- Moving member of a telescopic boom that carries a robot's gripper.
- Datum: the mouth of the fixed outer tube, which has a 31 mm square bore. Four plastic guides sit just inside the mouth and need at least 1.2 mm of room on each side; a rubber wiper stands in front of them.
- Drawn in, the gripper's carrier butts on this part 6 mm ahead of the mouth, and the drive's piston butts on it 451 mm behind. Stroke 300 mm at 15 mm/s.
- Plugs on carrier and piston enter the ends by 40 and 30 mm, and are cut to suit.
- A lead screw that turns in place, with a 23 mm round end stop, stays inside throughout the stroke.
- Load: up to 80 N m of bending in the vertical plane at the mouth.
- Grit and rain reach the part when it is out. Yearly need: 100.

The end faces set the length at 457 mm. A 28 mm square tube leaves 1.5 mm a side for the guides, and a 2 mm wall leaves a 24 mm bore, which clears the 23 mm stop. The section is bought as square tube in 6061-T6, so the work is sawing and drilling.

The second moment is (28⁴ − 24⁴)/12 = 23,570 mm⁴, less 1,910 for the rounded corners: 21,660 mm⁴. At 80 N m the stress is 80,000 × 14 / 21,660 = 52 MPa, far below the alloy's yield of about 275 MPa.

Three M3 screws per side hold the plugs: one 20 mm from the rear end, and two 10 and 31 mm from the front. They sit at mid-height of the upright sides, where vertical bending gives no stress. They are countersunk, because the front ones lie under the guides when the boom is in.

The surface is hard anodised, since guides and wiper rub on it with grit about.

The part in OpenSCAD (millimetres):

```openscad
// Slider tube, drawn in. The outer tube's mouth lies at x = -635; x points to the rear, y up and z to the side.

$fn = 96;

SLIDER = 28;
SLIDER_WALL = 2;
SLIDER_REAR = -184;
SLIDER_FRONT = -641;
PISTON_SCREW_X = -204;
ADAPTER_SCREWS = [-610, -631];
M = 3;
CLEAR = 3.4;
SLIDER_BORE = SLIDER - 2 * SLIDER_WALL;
eps = 0.01;

module rounded_square(size, r) {
    offset(r = r) square(size - 2 * r, center = true);
}

// Screw hole down from z = 0, with its countersink at the top.
module countersink(m, d, depth) {
    head = 2.24 * m;
    h = (head - d) / 2 + 0.5;
    translate([0, 0, -depth - eps]) cylinder(d = d, h = depth + 2 * eps);
    translate([0, 0, -h]) cylinder(r1 = d / 2 - 0.5, r2 = head / 2 + eps, h = h + eps);
}

difference() {
    translate([SLIDER_FRONT, 0, 0])
        rotate([90, 0, 90])
            linear_extrude(SLIDER_REAR - SLIDER_FRONT)
                difference() {
                    rounded_square(SLIDER, 4);
                    rounded_square(SLIDER_BORE, 4 - SLIDER_WALL);
                }
    for (side = [0, 180], x = concat([PISTON_SCREW_X], ADAPTER_SCREWS))
        rotate([side, 0, 0])
            translate([x, 0, SLIDER / 2])
                countersink(M, CLEAR, SLIDER_WALL);
}
```
